Design the end plate of a motor's welded stator stack. One lies at each end, and a cast shield is centred in it.

All positions are from the stack's axis:
- Stator sheets: 54.5 mm across the flats, flats 37.5 mm wide between corner channels. The plate must stay within this outline. Their slots end at radius 22.6.
- Shield: spigot 50.98 mm in diameter and 1.8 mm high, which must not touch the sheets.
- Winding head, 47.2 mm across, passes through.
- M3 tie screws at (24, -15), (15, 24), (-24, 15), (-15, -24), about 2 kN each; a 2 mm dowel at (24, 15), located by the sheets.
- The same piece must serve both ends, turned over.
- Both shields must line up with the stator bore.
- 40,000 a year.

The plate lies wholly outside the slots, against the yoke. The sheets carry the yoke's flux without its help, and what strays into the plate runs along it and stays near its face. Its eddy loss is therefore small, so it can be plain DC01 strip and need not be electrical steel.

It is blanked with stock and drilled. Facing and boring wait until the stack is welded and held by its bore; that puts both 51 mm registers true to the bore, whatever the sheets' own errors. The finished plate is 2 mm thick, so the 1.8 mm spigot stays 0.2 mm off the sheets.

Eight 3.4 mm holes replace the four that one end needs. They are the tie pattern and its mirror image, so the turned-over plate fits too, and the dowel passes freely through a spare hole. The narrowest web, between hole and register, is 1.1 mm. The clamped sheets back it, so it works in compression. The outer edge has a 0.3 mm bevel.

The part in build123d (millimetres):

```python
"""End lamination. Faced, bored and bevelled on the welded stack, which a mandrel holds by its bore."""

from build123d import *

FRAME = 55
STACK_COAT = 0.25  # epoxy that seals the sheets' edges
LEDGE = 19.2  # half the width of a flat on the motor's castings; the stack's, over its epoxy, is STACK_LEDGE
STACK_LEDGE = 19
CHANNEL_R = 4
EDGE_R = 1.5
CLEAR = {2: 2.2, 2.5: 2.9, 3: 3.4}
SCREW_OUT, SCREW_ASIDE = 24, 15
TIE_AT = [(SCREW_OUT, -SCREW_ASIDE), (SCREW_ASIDE, SCREW_OUT), (-SCREW_OUT, SCREW_ASIDE), (-SCREW_ASIDE, -SCREW_OUT)]
REGISTER_D = 51
END_T = 2
END_BEVEL = 0.3
END_HOLES = TIE_AT + [(x, -y) for x, y in TIE_AT]  # one end lamination serves both ends


def outline(corners, plane=Plane.XY):
    """A polygon of (x, y, corner radius), anticlockwise."""
    with BuildSketch(plane) as sketch:
        Polygon(*[corner[:2] for corner in corners], align=None)
        for x, y, radius in corners:
            if radius:
                fillet(sketch.vertices().sort_by_distance((x, y, 0))[0], radius)
    return sketch.sketch


def body_corners(ledge=LEDGE, inset=0.0):
    """The square with its four corner channels, three corners a quadrant."""
    half, ledge, edge = FRAME / 2 - inset, ledge - inset, EDGE_R - inset
    corners, quadrant = [], [(half, ledge, edge), (ledge, ledge, CHANNEL_R + inset), (ledge, half, edge)]
    for _ in range(4):
        corners += quadrant
        quadrant = [(-y, x, radius) for x, y, radius in quadrant]
    return corners


def iron_corners():
    return body_corners(STACK_LEDGE, STACK_COAT)


with BuildPart() as sheet:
    with BuildSketch():
        add(outline(iron_corners()))
        Circle(REGISTER_D / 2, mode=Mode.SUBTRACT)
        with Locations(*END_HOLES):
            Circle(CLEAR[3] / 2, mode=Mode.SUBTRACT)
    extrude(amount=END_T)
    chamfer(sheet.faces().sort_by(Axis.Z)[-1].outer_wire().edges(), END_BEVEL)

result = sheet.part
```
